A wheelchair's footplate folds about a 12 mm pin through its leg rest column. Two arms, one each side, link the pin to a 6 mm aluminium base plate under the tread; design that arm. All sizes are from the pin's axis and the column's middle. The base plate's top is 42 mm below the axis and may be drilled. The arm's inner face is 51.6 mm from the middle, against a friction washer, and the tread leaves room out to 65.8 mm. Beyond 48 mm ahead of the axis the arm must pass under the tread, 18 mm above the base. The column's heel rests on the base 11 to 21 mm behind the axis and stops it there. A rider standing 110 mm ahead puts 667 N on each arm.

Seen from the side the arm is a low bar with an upright eye, so it can be laser cut from 12 mm plate and needs no welding. One shape serves both sides.

The bar is 16 mm high to pass under the tread with 2 mm to spare, and it reaches 130 mm forward, past the rider's weight. Where it begins to rise toward the eye, 39 mm ahead of the axis, the moment is 667 × 71 = 47 N m, or 93 MPa in a 12 × 16 mm section, below half of 6061-T6's yield. A 15 mm radius eases the corner.

The heel acts as a short lever, so the pin lifts each arm with about 5.3 kN. Nearly 9 mm of metal above the 12.2 mm hole takes it.

Three M5 threads, 11 mm deep, enter from below. One is 14 mm behind the axis, where the heel tries to pull base and arm apart. The arm is powder coated.

CAD program (CadQuery, mm):

```python
"""Foot arm, in side view from the pin's axis: x rearward, y up. z = 0 is the arm's own middle, 57.6 mm from the column's."""

import math
import cadquery as cq

PITCH = {3: 0.5, 4: 0.7, 5: 0.8, 6: 1, 8: 1.25, 10: 1.5}
TAP_DRILL = {3: 2.5, 4: 3.3, 5: 4.2, 6: 5, 8: 6.8, 10: 8.5}
PIN_HOLE = 12.2
FOOT_DROP = 42
FOOT_BASE_T = 6
FOOT_ARM_T = 12
FOOT_ARM_SCREWS = [(x, -FOOT_DROP - FOOT_BASE_T, 0) for x in (-115, -70, 14)]


def tapped(size, grip, length):
    """A blind thread of that length along y, which begins grip above its screw's head."""
    core, end = TAP_DRILL[size] / 2, grip + length
    floor = end + 3 * PITCH[size]
    tip = floor + core / math.tan(math.radians(59))
    return (
        cq.Workplane("XY")
        .polyline([(0, grip - 0.5), (size / 2, grip - 0.5), (size / 2, end), (core, end), (core, floor), (0, tip)])
        .close()
        .revolve(360, (0, 0, 0), (0, 1, 0))
    )


base = -FOOT_DROP
arm = (
    cq.Workplane("XY")
    .workplane(offset=-FOOT_ARM_T / 2)
    .polyline([(-130, base), (22, base), (14, 15), (-14, 15), (-28, base + 16), (-130, base + 16)])
    .close()
    .extrude(FOOT_ARM_T)
)
arm = arm.edges("|Z").edges(">Y").fillet(12)
arm = arm.edges(cq.selectors.NearestToPointSelector((-28, base + 16, 0))).fillet(15)
arm = arm.edges(cq.selectors.NearestToPointSelector((-130, base + 16, 0))).fillet(4)
arm = arm.faces(">Z").workplane(origin=(0, 0, 0)).hole(PIN_HOLE)

thread = tapped(5, FOOT_BASE_T, 11)
for place in FOOT_ARM_SCREWS:
    arm = arm.cut(thread.translate(place))

result = arm
```
